When our buoy hangs upside down in the shed, its battery stack would slide along the pipe. Please design the stop. There is one on each face of a central 6 mm plate, so 100 a year.

Datum is the middle of the plate's lower edge. Two M4 studs cross at 8 mm either side of centre, 26 mm up, and clamp your part between the plate and a pack of support blocks 40 mm wide and 35 mm high. Plate and blocks have a half-round notch of 35 mm diameter at the datum. The space for it there is 6 mm thick. The stack's top lies 102 mm below the datum and needs a small gap in normal use. Fuse holders stand on the stack, starting 19 mm out from the pipe's axis; your part begins 3 mm out.

The stack weighs 1.75 kg. Allow twice its weight, 35 N, over the pair. The air may be damp.

The stop has to be a 6 mm layer in a clamped pack, so I rout it from 6 mm HDPE sheet, which damp doesn't affect. It is a plain strip, 40 mm wide like the blocks beside it. It runs from 35 mm above the datum to 99 mm below, which leaves about 3 mm above the stack: no contact in use, and little travel when the buoy is turned over.

Pushed from its end, a thin leg could buckle. Its section has I = 40 × 6³ / 12 = 720 mm⁴. With a modulus of 800 MPa and 117 mm free, up to the crown of the neighbours' notch, it buckles at about 104 N under a short load, against 35 N for the pair. Over months in the shed HDPE creeps, and its modulus falls to some 200 MPa. A leg then buckles at about 26 N, which is still above its 17.5 N share of the 35 N, and above the stack's whole weight of 17 N. A thicker leg isn't needed.

It occupies 3 to 9 mm from the axis, so the fuse holders stay 10 mm clear. Two 4.5 mm holes take the studs. The corners are rounded to 4 mm. That alone would leave the long edges square from the router, and a battery lead passes within 1 mm of one of them. So the edges are broken by 0.5 mm with a scraper, all round both faces, which takes less than 1% off I.

The part in CadQuery (millimetres):

```python
"""Leg cheek. Stops the battery stack when the buoy hangs upside down.

Drawn flat: X runs along the plate's lower edge from its middle, Y up, and Z outward from the plate's face.
"""

import cadquery as cq

SHEET = 6  # HDPE
SLED_R = 4
EDGE_BREAK = 0.5  # all round both faces: a battery lead passes within 1 mm of a long edge
CHEEK_W = 40
CHEEK_L = 35
LEG_L = 99  # below the datum, down to 3 above the battery stack
STUD_HOLE = 4.5
STUD_Y = 8
STUD_Z = 26
PLATE_STUDS = [(y, STUD_Z) for y in (-STUD_Y, STUD_Y)]

cheek = (
    cq.Workplane("XY")
    .center(0, (CHEEK_L - LEG_L) / 2)
    .rect(CHEEK_W, CHEEK_L + LEG_L)
    .extrude(SHEET)
    .edges("|Z")
    .fillet(SLED_R)
    .faces("|Z")
    .edges()
    .chamfer(EDGE_BREAK)
    .faces(">Z")
    .workplane(origin=(0, 0, 0))
    .pushPoints(PLATE_STUDS)
    .hole(STUD_HOLE)
)

result = cheek
```
